A robot's round head has a smoked visor in front and a painted shell behind. They meet over the crown in a seam 0.6 wide at y = 0, with nothing under it. Design the piece that backs the seam. Datum: the head's centre; y back, z up.

Visor and shell are both balls of 165 inside radius. Below, a face frame offers a flat ledge on each side at z = 130, from x = 84 outward. The visor will be bonded to your piece; the shell has to slide on over it from behind. Anything more than 12 ahead of the seam would show through the visor.

There is no working load beyond wiping and the odd hand on the crown. 120 a year.

The seam needs a backing that follows the ball and ties the frame's two sides together. That makes an arch, with its outside at a radius of 164.8 to leave 0.2 for adhesive in front and for sliding behind.

It reaches 10 ahead of the seam, enough to bond the visor without showing, and 22 behind, so the shell has a lap to ride on and light can't shine through the gap. The band is 3.8 thick.

At each end it thickens inward into a flat foot, 4 high and about 17 long, that sits on the frame's ledge. The thin band alone would give the glue little more than an edge. For 120 a year a mould isn't worth it: I print it in resin, then sand and paint it.

The part in CadQuery (millimetres):

```python
"""Head hoop. Bridges the face frame under the seam between visor and head shell."""

import cadquery as cq

SIDES = (1, -1)
WALL = 4
BOND = 0.2
HEAD_R, HEAD_Z, NECK_TOP = 169, 1231, 1078
HEAD_LAP, HEAD_FRAME_T, VISOR_LAND = 22, 8, 10
EAR_PAD_X = 146
HOOP_Z = 130
HOOP_LEDGE_X = 84
HEAD_FLOOR_T = 5


def slab(low, high):
    return cq.Workplane("XY", origin=low).box(*(b - a for a, b in zip(low, high)), centered=False)


NECK_CUT = NECK_TOP - HEAD_Z


def ball(radius):
    """A sphere with its poles at the ears and its seam behind."""
    return cq.Workplane("YZ").sphere(radius)


def frame_room():
    """The hollow of face frame and hoop, less the ear pads, the floor and the ledges on which the two meet."""
    room = ball(HEAD_R - HEAD_FRAME_T).intersect(
        slab((-EAR_PAD_X, -HEAD_R, NECK_CUT + HEAD_FLOOR_T), (EAR_PAD_X, HEAD_R, HEAD_R))
    )
    ledges = (
        cq.Workplane("XY", origin=(0, 0, HOOP_Z))
        .pushPoints([(side * (HOOP_LEDGE_X + HEAD_R / 2), 0) for side in SIDES])
        .box(HEAD_R, 2 * HEAD_R, 2 * WALL)
    )
    return room.cut(ledges)


hoop = (
    ball(HEAD_R - WALL - BOND)
    .cut(frame_room())
    .intersect(slab((-HEAD_R, -VISOR_LAND, HOOP_Z), (HEAD_R, HEAD_LAP, HEAD_R)))
)

result = hoop
```
